A drone of up to 70 kg lands on two skids. Each skid and the lower ends of its two struts are to be one piece. Dimensions lie in the leg's own plane, from the middle of the skid's axis: y along it, z up.

- Struts: 25 mm outside. They meet this part at y = ±330, z = 267, and slope at 62 degrees to the skid, closer together at the top.
- Joint: a plug 19.9 mm across enters each end by 35 mm and is glued.
- Rubber pads will be moulded to suit the part and glued under its ends.
- Hard case: 700 N upward on one pad, at y = 275.
- Grass, gravel and wet ground.
- Nothing may catch when the skid slides.
- 240 a year.

One bent tube gives a skid with no joint near the ground and rounded ends that slide. The struts and plugs call for 25 mm outside and a 20 mm bore, so the wall is 2.5 mm.

The struts' lines meet the skid at y = ±472, where the tube has to turn through 118 degrees. I bend it at a radius of 50 mm, twice its diameter. This leaves a straight skid of 778 mm and straight ends of 220 mm for the plugs.

If one end took the 700 N alone, the lever to the outside of the bend would be 164 mm and the moment 115 N m. The tube's modulus is 906 mm3, which gives 127 MPa. Soft 6061 would yield at that. The tube is therefore bent soft, then solution-treated and aged to T6, where it yields near 240. It is left bare, since 6061 stands up well to wet ground.

CAD program (CadQuery, mm):

```python
"""Skid bow. In the leg's plane: the skid along y, the ends up toward the struts."""

import math
import cadquery as cq

ARM_Z = 590
PLATE_T, BOX_H = 3, 54
DECK_Z = BOX_H / 2 + PLATE_T
LEG_D, LEG_WALL, LEG_BEND_R = 25, 2.5, 50
SKID_CORNER_Y = 472
LEG_LEAN = 17.5
LEG_RAKE = 62
PAD_T = 4
PAD_SOLE = 14
SEAM_S = 330
JOINER_RING = 1.5
SKID_Z = math.hypot((LEG_D / 2 + PAD_T) * math.sin(math.radians(LEG_LEAN)), (LEG_D / 2 + PAD_SOLE) * math.cos(math.radians(LEG_LEAN)))
LEG_RISE = (ARM_Z - DECK_Z - SKID_Z) / math.cos(math.radians(LEG_LEAN))
LEG_L = LEG_RISE / math.sin(math.radians(LEG_RAKE))  # from the lower plate to the corner of strut and skid
BEND_LEAD = LEG_BEND_R / math.tan(math.radians(LEG_RAKE / 2))
BOW_LEG = LEG_L - SEAM_S - JOINER_RING - BEND_LEAD


def polar(r, angle):
    return r * math.cos(math.radians(angle)), r * math.sin(math.radians(angle))


back, up = polar(BOW_LEG + BEND_LEAD, LEG_RAKE)
bend_back, bend_up = polar(BEND_LEAD, LEG_RAKE)

path = (
    cq.Workplane("YZ")
    .moveTo(back - SKID_CORNER_Y, up)
    .lineTo(bend_back - SKID_CORNER_Y, bend_up)
    .tangentArcPoint((BEND_LEAD - SKID_CORNER_Y, 0), relative=False)
    .lineTo(SKID_CORNER_Y - BEND_LEAD, 0)
    .tangentArcPoint((SKID_CORNER_Y - bend_back, bend_up), relative=False)
    .lineTo(SKID_CORNER_Y - back, up)
    .wire()
)

leg_end = cq.Plane(origin=(0, back - SKID_CORNER_Y, up), xDir=(1, 0, 0), normal=(0, -back, -up))
bow = (
    cq.Workplane(leg_end)
    .circle(LEG_D / 2)
    .circle(LEG_D / 2 - LEG_WALL)
    .sweep(path)
)

result = bow
```
